This is the palm side of a crimping tool's fixed handle, squeezed with up to 350 N by oily hands. It covers two steel plates, 11.3 mm thick overall, whose tail ends 188 mm behind the main pivot. Along the tail's axis from that pivot, the tail is 14 mm high at its end, and each edge spreads by 0.55° toward the front. A barb 0.6 mm high stands on its lower edge at 150 mm. A link swings out of the underside as far back as 125 mm. On top, a 5 mm thick release tab sweeps from 41 to 75 mm, and a spring has to be hooked on at 77 mm. At 51.5 mm, 5.8 mm above the axis, sits an adjuster: its parts reach 9.7 mm from its centre in front, and a 10 mm shaft head goes in from behind. 50,000 a year.

A one-piece sleeve pushed on from the rear needs no screws. I mould it in polypropylene, which can spring over the barb.

The bore comes from one long side core, so it narrows by 0.55° per side toward the rear, matching the tail's edges. Its underside stays open ahead of 130 mm for the link. Behind that, a bridge of 19.5 mm closes the sleeve and snaps over the barb, which then stands in an 11 mm window.

The side walls are 2.6 mm thick and follow the bore's taper, so they stay even along the grip. Over the plates this makes a handle 17 to 20 mm thick, with edges rounded by 5.5 mm on the palm side.

A slot on top runs from 40.5 to 80 mm and is 10 mm wide. It clears the tab's swing, ends its forward push and leaves the spring's anchor open to a hook. Round windows of 20.4 mm in front and 11 mm behind give access to the adjuster.

The model, in CadQuery:

```python
"""Upper grip. The origin is the main pivot. The tail's axis rises from x by UPPER_ANGLE, and z points to the front."""

import cadquery as cq
from math import atan2, cos, degrees, hypot, radians, sin, tan


def polar(r, angle, about=(0, 0)):
    return (about[0] + r * cos(radians(angle)), about[1] + r * sin(radians(angle)))


def heading(a, b):
    return degrees(atan2(b[1] - a[1], b[0] - a[0]))


def turned(angle, corners, about=(0, 0)):
    return [(*polar(hypot(x, y), heading((0, 0), (x, y)) + angle, about), *r) for x, y, *r in corners]


PLATE, GAP = 3, 5.3  # the outer plates and the room between them
FACE = GAP / 2 + PLATE
ADJUSTER = (49.5, 15.5)
UPPER_BACK = [(205, 32, 0), (200.8, 51.5, 17), (165, 47.3, 300), (77.5, 28.5, 70), (51.5, 38.6, 0)]
UPPER_RIM = [(5.8, 32.7, 1.5), (11.3, 1.2, 7), (40, -1.7, 2), (42, 0.3, 3), (68, 8, 80)]
UPPER_BACK_R = 5.5
RIM_R = 1.2
WINDOW_D = 20.4
GRIP_WALL, GRIP_DRAFT, BACK_WINDOW_D = 2.6, 1, 11
UPPER_ANGLE = 11
UPPER_MOUTH = 130
BRIDGE_L = 19.5
CATCH_L = 11
SLOT_FROM, SLOT_TO, SLOT_W = 40.5, 80, 10  # for the tab's swing and a fingertip; it lays the pawl spring's anchor open
TAIL_END = 188
TAIL_TAPER = 0.55
UPPER_TOP = (10.2, 1)
UPPER_FLOOR = (-3.8, -1)


def tail(edge, x, radius=0, out=0):
    """A corner on a tail's edge, which tapers as the grip's bore does."""
    return (x, edge[0] + edge[1] * ((TAIL_END - x) * tan(radians(TAIL_TAPER)) + out), radius)


UPPER_NECK = turned(UPPER_ANGLE, [tail(UPPER_TOP, 80, 70)])
UPPER_BORE = [(-25, 25, 0), (50, 34.5, 3), *UPPER_NECK,
              *turned(UPPER_ANGLE, [tail(UPPER_TOP, 202, 13), tail(UPPER_FLOOR, 204.5), tail(UPPER_FLOOR, UPPER_MOUTH), (UPPER_MOUTH - 5, -12, 0), (-20, -14, 0)])]


def outline(corners):
    """A closed outline through (x, y, radius) corners."""
    sketch = cq.Workplane("XY")
    points = [cq.Vector(x, y) for x, y, _ in corners]
    for i, (_, _, r) in enumerate(corners):
        corner = points[i]
        before = (points[i - 1] - corner).normalized()
        after = (points[(i + 1) % len(points)] - corner).normalized()
        half = before.getAngle(after) / 2
        start = corner + before * (r / tan(half))
        sketch = sketch.lineTo(start.x, start.y) if i else sketch.moveTo(start.x, start.y)
        if r:
            middle = corner + (before + after).normalized() * (r / sin(half) - r)
            end = corner + after * (r / tan(half))
            sketch = sketch.threePointArc((middle.x, middle.y), (end.x, end.y))
    return sketch.close()


def beyond_side(angle, wall):
    """The room outside a grip's side, or its bore's: both narrow toward the tail's end."""
    side = cq.Location((0, 0, 0), (0, 0, 1), angle) * cq.Location((TAIL_END, 0, FACE + 0.05 + wall), (0, 1, 0), TAIL_TAPER)
    return cq.Workplane(cq.Plane(side)).rect(600, 600).extrude(20)


def grip_body(back, rim, angle, back_r):
    back_line, rim_line = (cq.Wire.makePolygon([cq.Vector(*c[:2]) for c in corners]) for corners in (back, [back[-1], *rim, back[0]]))

    def on_back(edge):
        middle = cq.Vertex.makeVertex(*edge.positionAt(0.5).toTuple())
        return middle.distance(back_line) < middle.distance(rim_line)

    return (
        outline(back + rim)
        .extrude(2 * FACE, taper=GRIP_DRAFT)
        .cut(beyond_side(angle, GRIP_WALL))
        .faces(">Z").edges().filter(on_back).fillet(back_r)
        .edges().filter(lambda e: e.Center().z > 0.1).fillet(RIM_R)
        .mirror("XY", union=True)
    )


def grip_bore(corners, angle):
    return outline(corners).extrude(2 * FACE).cut(beyond_side(angle, 0)).mirror("XY", union=True)


def opening(angle, place, out, length, width):
    """A tapered opening from a grip's bore out through its upper or lower edge."""
    base = cq.Location((0, 0, 0), (0, 0, 1), angle) * cq.Location((*place, 0), (1, 0, 0), -90 * out)
    depth = 40
    flare = 2 * depth * tan(radians(GRIP_DRAFT))
    return (
        cq.Workplane(cq.Plane(base))
        .rect(length, width)
        .workplane(offset=depth)
        .rect(length + flare, width + flare)
        .loft(ruled=True)
    )


def catch_window(angle, edge, mouth):
    x, y, _ = tail(edge, mouth + BRIDGE_L + CATCH_L / 2, out=-1)
    return opening(angle, (x, y), edge[1], CATCH_L, 2 * FACE + 0.4)


def tab_slot():
    return opening(UPPER_ANGLE, ((SLOT_FROM + SLOT_TO) / 2, UPPER_TOP[0]), 1, SLOT_TO - SLOT_FROM, SLOT_W)


grip = (
    grip_body(UPPER_BACK, UPPER_RIM, UPPER_ANGLE, UPPER_BACK_R)
    .cut(grip_bore(UPPER_BORE, UPPER_ANGLE))
    .cut(catch_window(UPPER_ANGLE, UPPER_FLOOR, UPPER_MOUTH))
    .cut(tab_slot())
)
for d, side in ((WINDOW_D, 1), (BACK_WINDOW_D, -1)):
    window = cq.Solid.makeCone(
        d / 2, d / 2 + FACE * tan(radians(GRIP_DRAFT)), FACE,
        pnt=cq.Vector(*ADJUSTER, side * FACE), dir=cq.Vector(0, 0, side),
    )
    grip = grip.cut(cq.Workplane(obj=window))

result = grip
```
